A thin plastic canopy covers the electronics of a spraying drone. Four of these pieces hold its skirt to the edge of a flat frame plate. Datum: the plate's top face, and the plane just inside the skirt.

- The plate is 3 mm thick. Its edge lies 10.5 mm inboard of the skirt plane at nose and tail, and 6.5 mm at the sides. One piece must serve both.
- The plate has a 3.4 mm hole for an M3 bolt, 22 mm inboard of the skirt plane.
- An M3 x 6 screw comes through the 2 mm skirt, 4 mm below the plate's top. It must go in from outside, with one tool.
- People will lift the aircraft by its canopy: 50 N upward at each screw.
- Wet, dusty surroundings; 1,200 a year.

Two faces at right angles have to be joined, so standard aluminium angle already has the shape. I saw 16 mm lengths from 30 x 15 x 3 mm section and drill two holes.

The long leg lies on the plate and the short one hangs past its edge. That leaves 3.5 mm between leg and plate at the sides and 7.5 mm at nose and tail, so the canopy screw's tip touches nothing. The canopy screw's hole is threaded M3 straight into the 3 mm leg, which gives six turns and needs no nut.

A pull of 50 N at the skirt bends the long leg with 50 x 22 = 1,100 N mm at the bolt hole. The section there is 12.6 x 3 mm, so the stress is 58 MPa, far under the yield of 6061-T6.

CAD program (build123d, mm):

```python
"""Canopy bracket."""

from build123d import *

ARM_Z = 510
CLEAR = {3: 3.4, 4: 4.5}
PLATE_GAP = 46
FLOOR_Z = ARM_Z - PLATE_GAP / 2
CANOPY_SCREW_Z = 483
BRACKET = (30, 15, 3, 16)  # angle section and length
BRACKET_HOLE = 22
UP = (Align.CENTER, Align.CENTER, Align.MIN)
CUT = Mode.SUBTRACT


def rod(d, start, end, mode=Mode.ADD):
    """A cylinder between two points."""
    way = Vector(end) - Vector(start)
    with Locations(Plane(start, z_dir=way)):
        Cylinder(d / 2, way.length, align=UP, mode=mode)


def block(xs, ys, zs, mode=Mode.ADD):
    with Locations((sum(xs) / 2, sum(ys) / 2, sum(zs) / 2)):
        Box(*(abs(b - a) for a, b in (xs, ys, zs)), mode=mode)


def span(size):
    return -size / 2, size / 2


reach, drop, wall, length = BRACKET
with BuildPart() as bracket:
    block((-reach, 0), span(length), (0, wall))
    block((-wall, 0), span(length), (wall - drop, wall))
    rod(CLEAR[3], (-BRACKET_HOLE, 0, 0), (-BRACKET_HOLE, 0, wall), CUT)
    rod(3, (-wall, 0, CANOPY_SCREW_Z - FLOOR_Z), (0, 0, CANOPY_SCREW_Z - FLOOR_Z), CUT)

result = bracket.part
```
